A robot arm's foot is hollow and closed from below by a round cover. This part seals the joint between them against coolant mist.

- The foot has a recess Ø156.6 and 3.6 mm deep, measured from the table. Its floor is a flat ring that runs in to a room of Ø140.
- The cover is a flat aluminium disc, Ø155.4 and 2.5 mm thick. It must end 0.3 mm short of the table.
- Four M3 screws on a 147 mm circle, 90° apart, pull the cover up.
- Wires move in the room above, so keep a circle of Ø130 clear.
- The joint is opened only for service.
- 4,000 are needed a year.

The depths leave 3.6 − 2.5 − 0.3 = 0.8 mm between cover and foot. A flat rubber sheet 1 mm thick is to be squeezed by a fifth there. Solid NBR is too stiff for that: it asks about 1 MPa, which on the 7.7 mm wide squeezed ring is 8 N per millimetre of its length. Over the 115 mm between two screws this would bow a 30 mm wide rim of the cover by 8 × 115⁴ / (384 × 70,000 × 39) = 1.3 mm, where the whole squeeze is 0.2 mm, so midway between the screws the joint would let mist in. The gasket is therefore soft closed-cell NBR sponge. That asks about 0.05 MPa and bows the cover by a twentieth as much, 0.07 mm, so it stays squeezed all round. Sponge sheet varies by a few tenths, and at 0.8 mm it wouldn't be squeezed at all, so order it with 1 mm as the least thickness. Tighten the screws only until the cover lies 0.3 mm inside the foot's underside, as nothing else stops them. The sponge loads each with only 0.05 × 7.7 × 115 = 44 N, too little to keep it from working loose, so set them with thread locker. NBR stands coolant and oil.

The outside is Ø156, so the ring drops into the recess and centres itself. The inside is Ø138. That puts the screw circle in the middle of the ring: each 3.4 mm hole has 2.8 mm of rubber on both sides. Of that, 1.8 mm is squeezed on the inside, where the foot's floor ends, and 2.5 mm on the outside, where the cover ends. The inner edge stands 1 mm into the room, where it touches nothing.

Everything is one flat outline with four round holes, so a steel-rule die cuts it in one stroke from sheet.

CAD program (CadQuery, mm):

```python
"""Foot gasket of soft closed-cell NBR sponge, drawn unsqueezed. z = 0 is its underside, which lies on the cover, 2.8 mm above the table."""

import cadquery as cq

CLEARANCE = {3: 3.4}
GASKET_T = 1
FOOT = dict(room_r=70, cover_d=156, cover_pcd=147)

gasket = (
    cq.Workplane("XY")
    .circle(FOOT["cover_d"] / 2)
    .circle(FOOT["room_r"] - 1)
    .polarArray(FOOT["cover_pcd"] / 2, 22.5, 360, 4)
    .circle(CLEARANCE[3] / 2)
    .extrude(GASKET_T)
)

result = gasket
```
